Grip decides a sumo bout, and this part supplies it. It goes on a rigid plastic rim 68 mm across and 7.6 mm wide. Round the middle of the rim runs a bead 69.3 mm across and 2.4 mm wide, with sloping flanks.

Fitted, the tread should measure 74 to 78 mm across. Taking the rim's inner face as zero, the gearbox stands 3.6 mm inward, the edge of the main circuit board, which runs past the tyre's side, only 1.6 mm inward, and the contest gauge allows 10 mm outward.

Each one carries about 1.7 N and pushes with as much, on a smooth painted floor. It must not creep round the rim or roll off when the robot is hit from the side. Users replace it by hand, without glue. Two per robot makes 4,000 a year.

Natural rubber grips a smooth floor well and stretches enough to go on by hand. The tyre is pressed and cured in a shut mould that parts on the crown, then stripped off the core.

The bore is 66.4 mm, 1.6 less than the rim. That 2.4% stretch holds it against creep without glue. A groove in the bore, shrunk by the same amount, takes the rim's bead and stops it rolling off sideways.

It is moulded 75 mm across and grows to about 76.4 on the rim. The rubber is 4.3 mm thick, and 3.65 over the bead, which leaves depth to wear.

At 8.6 mm wide it overhangs the rim by 0.5 mm each side, so rubber meets a knock first, and it still clears the gearbox by 3.1 mm and the circuit board's edge, the nearest thing to it, by 1.1 mm. Shoulders of 3.2 mm radius leave a 2.2 mm flat on the crown.

The part in FreeCAD (millimetres):

```python
"""Tyre."""

import math

import FreeCAD as App
import Part
from FreeCAD import Vector

TYRE_D, TYRE_W, TYRE_SHOULDER = 75, 8.6, 3.2
TYRE_STRETCH = 1.6  # the tyre is drawn as moulded; stretched on its rim it stands about 1.4 larger across
RIM_D = 68
RIM_W = 7.6
BEAD_D, BEAD_W = RIM_D + 1.3, 2.4  # keeps the tyre on the rim
PARTING = RIM_W / 2


def rounded_outline(corners):
    """A face through corners (x, z) or (x, z, radius)."""
    points = [Vector(c[0], 0, c[1]) for c in corners]
    starts, ends, arcs = [], [], []
    for i, corner in enumerate(corners):
        p = points[i]
        if len(corner) < 3:
            starts.append(p)
            ends.append(p)
            arcs.append(None)
            continue
        radius = corner[2]
        u = (points[i - 1] - p).normalize()
        v = (points[(i + 1) % len(points)] - p).normalize()
        half = u.getAngle(v) / 2
        setback = radius / math.tan(half)
        start, end = p + u * setback, p + v * setback
        middle = p + (u + v).normalize() * (radius / math.sin(half) - radius)
        starts.append(start)
        ends.append(end)
        arcs.append(Part.Arc(start, middle, end).toShape())

    edges = []
    for i, arc in enumerate(arcs):
        edges.append(Part.LineSegment(ends[i - 1], starts[i]).toShape())
        if arc:
            edges.append(arc)
    return Part.Face(Part.Wire(edges))


def bead_section():
    flank = (BEAD_D - RIM_D) / 2
    return rounded_outline([(RIM_D / 2 - flank, PARTING - BEAD_W / 2 - flank), (BEAD_D / 2 - 0.05, PARTING - BEAD_W / 2 + flank), (BEAD_D / 2, PARTING),
                            (BEAD_D / 2 - 0.05, PARTING + BEAD_W / 2 - flank), (RIM_D / 2 - flank, PARTING + BEAD_W / 2 + flank)])


bore, back, face = (RIM_D - TYRE_STRETCH) / 2, PARTING - TYRE_W / 2, PARTING + TYRE_W / 2
section = rounded_outline([(bore, back, 0.5), (TYRE_D / 2, back, TYRE_SHOULDER), (TYRE_D / 2, face, TYRE_SHOULDER), (bore, face, 0.5)])
groove = bead_section().translated(Vector(-TYRE_STRETCH / 2, 0, 0))
axis = Vector(0, 0, 1)
tyre = section.revolve(Vector(0, 0, 0), axis, 360).cut(groove.revolve(Vector(0, 0, 0), axis, 360))

result = tyre
Part.show(result)
```
